The large front window of a shop counter needs a lower frame member. It lies on a flat wooden base along its whole length.

Heights are taken from the base, depths from the frame's outer face.

- It fits between two posts 1,272 mm apart.
- The posts hold the pane behind a lip 4 mm thick.
- The pane is 1,282 mm wide and 6 mm thick and weighs 12.1 kg. It has 1 mm felt on its faces and edges, and its height is cut to suit.
- The pane goes in from inside. The sill must cover its lower edge by 5 mm.
- A removable strip, 6 mm high and 8 mm deep, holds the pane from behind and ends 20 mm from the frame's outer face.
- A person leaning on the counter adds 300 N through the pane.
- No higher than 20 mm, so that goods stay visible.
- Customers' hands and clothes brush its outer edge.
- 60 a year.

Because the base supports it throughout, the sill does not bend; it only has to seat the glass. The pane and the lean together bring 119 + 300 = 419 N onto 1,282 × 6 mm of edge, or 0.05 MPa, which oak and felt take easily.

I make it from oak, 20 mm deep to end flush with the strip, and 14 mm high. A single rebate, 6 mm deep, leaves 8 mm of wood under the pane and a 4 mm lip in front, in line with the posts. The felt takes 1 mm of the rebate's depth, so the lip covers 5 mm of glass. Behind the lip, the 16 mm width holds felt, glass, felt and the 8 mm strip exactly.

A 3 mm radius softens the outer top edge and leaves 1 mm of flat on the lip.

The section is the same all along, so it is planed and rebated in long stock, then sawn square to 1,272 mm and glued down. The ends simply butt against the posts.

CAD program (CadQuery, mm):

```python
"""Front sill."""

import cadquery as cq

LENGTH = 1780
NOSE = 12  # the base frame's moulding stands out so far
CASE_X = LENGTH / 2 - NOSE
GROOVE = 6
SLIM = 20
SILL_H = 14
SILL_R = 3
TILL_X = -434  # the wooden top meets the glazed one
BAY_L, BAY_R = TILL_X + SLIM, CASE_X - SLIM
BAY_W = BAY_R - BAY_L
GLASS_LIP = 4  # from the outer face

length = BAY_W

pane_rebate = (
    cq.Workplane("XY", origin=(0, GLASS_LIP, SILL_H - GROOVE))
    .box(length, SLIM - GLASS_LIP, GROOVE, centered=(True, False, False))
)

rail = (
    cq.Workplane("XY")
    .box(length, SLIM, SILL_H, centered=(True, False, False))
    .edges(">Z and <Y")
    .fillet(SILL_R)
    .cut(pane_rebate)
)

result = rail
```
